- Inside a rover wheel, two hub halves twist against each other by 4° each way. This part is fixed to the driven half; a chain on the other half pulls at it. It also clamps a bearing's inner ring.
- Datum: the wheel's axis on the driven hub's end face; z inboard.
- Hub: 86 mm bore; on a 46.5 mm radius M4 threads at -9°, 12°, 33°, 95°, 180°, 255° and 325°, and 4 mm dowels at 62° and 128°.
- Bearing ring, 100 to 105 mm, flush with the hub's end.
- Chain 06B-2: last pin at x = 41.1, y = 38, z = 27.3, along z. Its middle plate is 1.6 mm thick, its outer ones 18.9 mm apart.
- A plate on the other half fills z = 5.3 to 10.3. Its opening spans radii 37.5 to 55 from -26° to 56°, and on to 66 from 14° to 56°. Under the opening, from radius 58 outward, the other half reaches up to z = 5.3.
- Pull: 7.9 kN towards -x.
- 12 a year.

The pull acts well above the ring that holds the part, and the opening leaves little room for a post. Where the chain's clearance slot cuts in, the post has about 150 mm² left. It bends there with 7.9 kN × 12.3 mm / 200 mm³, about 490 MPa. High-strength aluminium would be at its yield, so it is hardened and tempered 42CrMo4.

The weakest place is lower down. The post stands outside the ring, on a lip of the pad 7 mm thick and about 26 mm wide. The lip bends with 7.9 kN × 17.8 mm × cos 36° / 210 mm³, about 540 MPa, and the twist adds 250 MPa of shear: together some 690 MPa. A block bought hardened and tempered yields at about 650 MPa, which is too little. So the part is roughed out first, then hardened and tempered to a yield of at least 900 MPa, 1.3 times the lip's stress, and finished after that. Roughed out, its pad is some 15 mm thick, and 42CrMo4 as thin as that reaches 900 MPa.

A 5 mm ring, 105 mm across, clamps the bearing and stays at least 0.25 mm under the moving plate. If it met the hub and the bearing ring together, a bearing a few hundredths too narrow would stay loose. So a shim, 100 to 105 mm, lies between the ring and the bearing ring. The step from hub to bearing ring is measured at assembly, and the shim is picked to stand 0.02 to 0.05 mm proud of the hub. A spigot 12 mm long centres it in the hub. From -18° to 49° a pad 8 mm high rises through the opening, which leaves room for 4° of twist each way.

On the pad stands the post, with a comb 18.6 mm high between the chain's outer plates. A 2 mm slit takes the middle plate and a 3.5 mm hole the pin.

Three cap screws hold the loaded pad, and four countersunk ones the flat ring. Milled from one block, it has no joint in the path of the pull.

The model, in CadQuery:

```python
"""Preload lever. A ring that clamps the twist bearings on the driven hub half; its pad stands through the mechanism plate, with a post that takes the chain.
z = 0 is the wheel's middle; the hub's end face lies at z = 56.5.
42CrMo4, roughed out, then hardened and tempered to a yield of at least 900 MPa, then finished."""

import math
import cadquery as cq

LEAF_EDGE = 58.6
FLANGE_T = 3
FLANGE_OUT = LEAF_EDGE + 0.2
HALF_BEARING, HALF_BEARING_Z = (100, 116, 8), (7.5, 48.5)
HUB_END, HUB_BORE, HUB_SCREW_R = HALF_BEARING_Z[1] + HALF_BEARING[2], 86, 46.5
CLAMP_D, CLAMP_BORE, CLAMP_T, CLAMP_SPIGOT = 105, 80, 5, 12
CLAMP_ANGLES, LEVER_ANGLES, LEVER_DOWELS = (95, 180, 255, 325), (-9, 12, 33), (62, 128)
PLATE_Z, PLATE_T = FLANGE_OUT + FLANGE_T, 5
PLATE_TOP = PLATE_Z + PLATE_T
SCREW_Y = 38
SCREW_Z = PLATE_TOP + 17
CARRIAGE_X = (-5, 8)
CHAIN_PITCH = 9.525
CHAIN_LINKS = 3
CHAIN_X = CARRIAGE_X[1] + 4.5
LEVER_X = CHAIN_X + CHAIN_LINKS * CHAIN_PITCH
COMB_H, COMB_SLOT, COMB_W = 18.6, 2, 8  # takes the chain's outer links
SPINE_X, SPINE_Y, SPINE_R, PAD_T = LEVER_X + 4.5, 27.3, 65.4, 8
PAD_ANGLES = (-18, 23, 49)
CLEAR = {2: 2.4, 3: 3.4, 4: 4.5, 5: 5.5, 6: 6.6, 8: 9}


def polar(r, angle):
    return r * math.cos(math.radians(angle)), r * math.sin(math.radians(angle))


def circle_of(r, angles):
    return [polar(r, a) for a in angles]


def level(z):
    return cq.Workplane("XY", origin=(0, 0, z))


def tube(bore, d, z0, z1):
    return level(z0).circle(d / 2).circle(bore / 2).extrude(z1 - z0)


def sector(r0, r1, a0, a1, z0, z1):
    mid = (a0 + a1) / 2
    return (
        level(z0)
        .moveTo(*polar(r0, a0))
        .lineTo(*polar(r1, a0))
        .threePointArc(polar(r1, mid), polar(r1, a1))
        .lineTo(*polar(r0, a1))
        .threePointArc(polar(r0, mid), polar(r0, a0))
        .close()
        .extrude(z1 - z0)
    )


def block(xs, ys, zs):
    return (
        cq.Workplane("XY")
        .box(xs[1] - xs[0], ys[1] - ys[0], zs[1] - zs[0], centered=False)
        .translate((xs[0], ys[0], zs[0]))
    )


def about(middle, size):
    return middle - size / 2, middle + size / 2


PAD_Z = HUB_END + CLAMP_T
PAD_TOP = PAD_Z + PAD_T

bore, rim, top = CLAMP_BORE / 2 + 0.5, CLAMP_D / 2 + 0.5, SCREW_Z + COMB_H / 2
post_z, (first, step, last) = (PAD_TOP, top), PAD_ANGLES

post = (
    block((SPINE_X, SPINE_R), (SPINE_Y, SPINE_R), post_z)
    .union(block((LEVER_X - 4, SPINE_X), about(SCREW_Y, COMB_W), post_z))
    .edges("|Z")
    .edges(cq.selectors.BoxSelector((SPINE_X - 1, SCREW_Y - COMB_W, PAD_TOP), (SPINE_X + 1, SCREW_Y + COMB_W, top)))
    .fillet(5.2)
)

pad = (
    sector(bore, rim, first, last, PAD_Z + 1, PAD_TOP)
    .union(sector(bore, SPINE_R + 1, step, last, PAD_Z + 1, PAD_TOP))
    .edges("|Z")
    .edges(cq.selectors.NearestToPointSelector((*polar(rim, step), (PAD_Z + 1 + PAD_TOP) / 2)))
    .fillet(5.2)
)

lever = (
    post.union(pad)
    .intersect(cq.Workplane("XY").circle(SPINE_R).extrude(2 * top))
    .union(sector(bore, rim, first, last, PAD_Z, PAD_Z + 1))
    .union(tube(CLAMP_BORE, CLAMP_D, HUB_END, PAD_Z))  # presses on the bearing ring through a shim
    .union(tube(CLAMP_BORE, HUB_BORE - 0.2, HUB_END - CLAMP_SPIGOT, HUB_END))
)

for zs in (about(SCREW_Z, COMB_SLOT), (top - COMB_H - 3, top - COMB_H)):
    lever = lever.cut(block((0, SPINE_X), (0, SPINE_R), zs))

lever = (
    lever.copyWorkplane(level(top))
    .pushPoints([(LEVER_X, SCREW_Y)])
    .hole(3.5, COMB_H)
    .copyWorkplane(level(PAD_TOP))
    .pushPoints(circle_of(HUB_SCREW_R, LEVER_ANGLES))
    .cboreHole(CLEAR[4], 7.4, 4, PAD_T + CLAMP_T)
    .copyWorkplane(level(PAD_Z))
    .pushPoints(circle_of(HUB_SCREW_R, CLAMP_ANGLES))
    .cskHole(CLEAR[4], 2 * 1.12 * 4, 90, CLAMP_T)
    .copyWorkplane(level(PAD_Z))
    .pushPoints(circle_of(HUB_SCREW_R, LEVER_DOWELS))
    .hole(4.2, CLAMP_T)
)

result = lever
```
